Along a robot arm, cable bundles are held at eight places in slit rubber blocks. This part holds a block down on its pad, so that the cable neither slips nor turns while the arm swings.

- Rubber block: 32 mm wide and 28.6 mm high when free; it has to be squeezed to 28 mm to grip. Lips at both ends leave 20 mm between them.
- Pad: flat, 74 x 22 mm, with two M5 threads 58 mm apart, centred on the block. Screw heads are 8.5 mm across.
- The cable must come out sideways when the part is taken off.
- Workshop air, with dust and drips of coolant.
- Eight per robot makes 12,000 a year.

Twelve thousand identical pieces a year pay for a progressive die, which pierces, notches, bends and cuts off a strip of DC01. That asks for one constant width and simple bends, so the strap is a plain hat: a bridge over the block and a foot on each side.

Inside it is 32 mm wide and 28 mm high. When the feet are screwed flat, the 28.6 mm block is squeezed by 0.6 mm, with no torque to judge. The strip is 20 mm wide and drops between the block's lips, which keep it from walking along the cable.

Sheet of 1.9 mm, bent on a 2 mm inside radius, keeps the bridge from bowing up. The feet reach 72 mm overall and have 5.5 mm holes 58 mm apart; the screw heads stay nearly 5 mm clear of the bends. Paint keeps off rust.

The part in FreeCAD (millimetres):

```python
"""Cable strap."""

import math
import FreeCAD as App
import Part
from FreeCAD import Vector

CLEAR = {3: 3.4, 4: 4.5, 5: 5.5, 6: 6.6, 8: 9, 10: 11, 16: 18}


def corners(points):
    """Each corner of a polygon as (start, middle, end) of its round, or as one point. A third number is a corner's own radius."""
    out = []
    for k, (x, z, r) in enumerate(points):
        here = Vector(x, 0, z)
        back, on = ((Vector(q[0], 0, q[1]) - here).normalize() for q in (points[k - 1], points[(k + 1) % len(points)]))
        half = back.getAngle(on) / 2
        if r:
            middle = (back + on).normalize() * (r / math.sin(half) - r)
            out.append((here + back * (r / math.tan(half)), here + middle, here + on * (r / math.tan(half))))
        else:
            out.append((here,))
    return out


def outline(points):
    """A face in the XZ plane: a polygon with rounded corners."""
    rounds, edges = corners(points), []
    for here, after in zip(rounds, rounds[1:] + rounds[:1]):
        if len(here) == 3:
            edges.append(Part.Arc(*here).toShape())
        if (after[0] - here[-1]).Length > 1e-6:
            edges.append(Part.LineSegment(here[-1], after[0]).toShape())
    return Part.Face(Part.Wire(edges))


LINER_WIDTH, LINER_HEIGHT, STRAP_WIDTH, STRAP_THICK, STRAP_HOLES, STRAP_LENGTH = 32, 28, 20, 1.9, 58, 72
STRAP_BEND = 2

half, t, r = LINER_WIDTH / 2, STRAP_THICK, STRAP_BEND
side = [(half, LINER_HEIGHT, r), (half, 0, r + t), (STRAP_LENGTH / 2, 0, 0), (STRAP_LENGTH / 2, t, 0), (half + t, t, r), (half + t, LINER_HEIGHT + t, r + t)]
profile = outline([*side, *((-x, z, k) for x, z, k in side[::-1])])
strap = profile.extrude(Vector(0, STRAP_WIDTH, 0)).translated(Vector(0, -STRAP_WIDTH / 2, 0))
for x in (-STRAP_HOLES / 2, STRAP_HOLES / 2):
    strap = strap.cut(Part.makeCylinder(CLEAR[5] / 2, t + 2, Vector(x, 0, -1)))

result = strap
Part.show(result)
```
